This plate closes the gear room of a robot's roll axis and carries the motor. Datum: roll axis, on the room's rear face.

- Room's opening: 54 mm radius round the axis and 29 mm round the motor's axis at (65, 0). A cover leaves 71 and 37 mm.
- Motor: 30 mm pilot, M4 screws at (81.3, -16.3) and (48.7, 16.3). Its pinion meshes with a gear on the roll axis, and the centres may close by 0.11 mm at most. Torque 0.48 N m, three times that at peak.
- Two 4 mm m6 dowels stand in the casing at (-20.9, 57.3) and (-50, -35), each within 0.01 mm of its place.
- M5 standoffs pass through at 61 mm radius, 52, 170 and -104°.
- A 54 mm tube turns on the axis in a 64 × 5 lip seal.
- A cable holder needs M6 at (±11, 46).
- Grease is filled and vented here.
- 40 a year.

What matters is the distance between motor and gear; the rest is a flat lid. So the outline is laser cut from 6.35 mm mild steel, and every hole that locates something is finished in one set-up on the mill.

The seal's seat and the motor's pilot are cut 2 mm small by the laser, then bored to 64 and 30 mm. The dowel holes are reamed 4.06 mm. The dowels stand 97 mm apart in another part, and with no play at all the two pitches would seldom agree. Even 4.03 mm would be too tight: an m6 dowel may measure 4.012 mm, which would leave 0.018 mm of play, and with every hole in both parts within 0.01 mm of its place the pitches may still differ by 0.04 mm. 4.06 mm leaves at least 0.048 mm. The plate then drops on, and the play lets the motor shift toward the gear by less than 0.04 mm of the 0.11 mm that the gears allow.

The plate's edge follows the room at 68 and 34 mm radius, which leaves at least 5 mm of sealing face and 3 mm to the cover.

At 6.35 mm the plate holds the 5 mm seal and enough thread for the M4, M6 and two M10 × 1 grease plugs. Zinc plating keeps off rust. A coat of 0.008 mm would narrow each hole by 0.016 mm, so the dowel holes and the motor's pilot are plugged while the plate is plated.

CAD program (CadQuery, mm):

```python
"""Roll motor plate."""

import math
import cadquery as cq

CLEAR = {3: 3.4, 4: 4.5, 5: 5.5, 6: 6.6, 8: 9, 10: 11, 12: 13, 16: 18, 20: 22}
LEAD = 0.5


def polar(r, angle):
    return r * math.cos(math.radians(angle)), r * math.sin(math.radians(angle))


def ring(d, count, start=0):
    return [polar(d / 2, start + k * 360 / count) for k in range(count)]


GREASE_PLUG = 10  # DIN 908
SUPPORT_SCREWS = [(-11, 46), (11, 46)]
ROLL_GEAR_Z, ROLL_PINION_Z, ROLL_MODULE = 80, 50, 1
ROLL_OFFSET = ROLL_MODULE * (ROLL_GEAR_Z + ROLL_PINION_Z) / 2
PILLARS = [polar(61, a) for a in (52, 170, -104)]
PLATE_DOWELS = [polar(61, a) for a in (110, -145)]
PLATE_DOWEL_PLAY = 0.06  # over the dowels' nominal 4; an m6 dowel takes up to 0.012 of it, and the two parts' pitches up to 0.04


def egg(r, lobe):
    """The plate's outline: a circle on the roll axis, drawn out round the motor's axis."""
    angle = math.degrees(math.acos((r - lobe) / ROLL_OFFSET))
    (ax, ay), (bx, by) = polar(r, angle), polar(lobe, angle)
    return (
        cq.Workplane("XY")
        .moveTo(ax, ay)
        .threePointArc((-r, 0), (ax, -ay))
        .lineTo(ROLL_OFFSET + bx, -by)
        .threePointArc((ROLL_OFFSET + lobe, 0), (ROLL_OFFSET + bx, by))
        .close()
    )


ROLL_PLATE_T = 6.35

SMALL_PILOT_D = 30
SMALL_HOLES = ring(46, 2, 45)
TUBE_SEAL = (54, 64, 5)
ROLL_PORTS = [polar(46, angle) for angle in (138, -70)]


def make_roll_motor_plate():
    plate = egg(68, 34).extrude(ROLL_PLATE_T)
    top = plate.faces(">Z").workplane(origin=(0, 0, ROLL_PLATE_T))
    return (
        top
        # seal seat
        .pushPoints([(0, 0)])
        .cskHole(TUBE_SEAL[1], TUBE_SEAL[1] + 2 * LEAD, 90)
        # motor pilot
        .pushPoints([(ROLL_OFFSET, 0)])
        .cskHole(SMALL_PILOT_D, SMALL_PILOT_D + 2 * LEAD, 90)
        # motor screws
        .pushPoints([(ROLL_OFFSET + x, -y) for x, y in SMALL_HOLES])
        .hole(4)
        # pillar holes
        .pushPoints(PILLARS)
        .hole(CLEAR[5])
        # cable holder screws
        .pushPoints(SUPPORT_SCREWS)
        .hole(6)
        # grease ports
        .pushPoints(ROLL_PORTS)
        .hole(GREASE_PLUG)
        # dowels
        .pushPoints(PLATE_DOWELS)
        .hole(4 + PLATE_DOWEL_PLAY)
    )


result = make_roll_motor_plate()
```
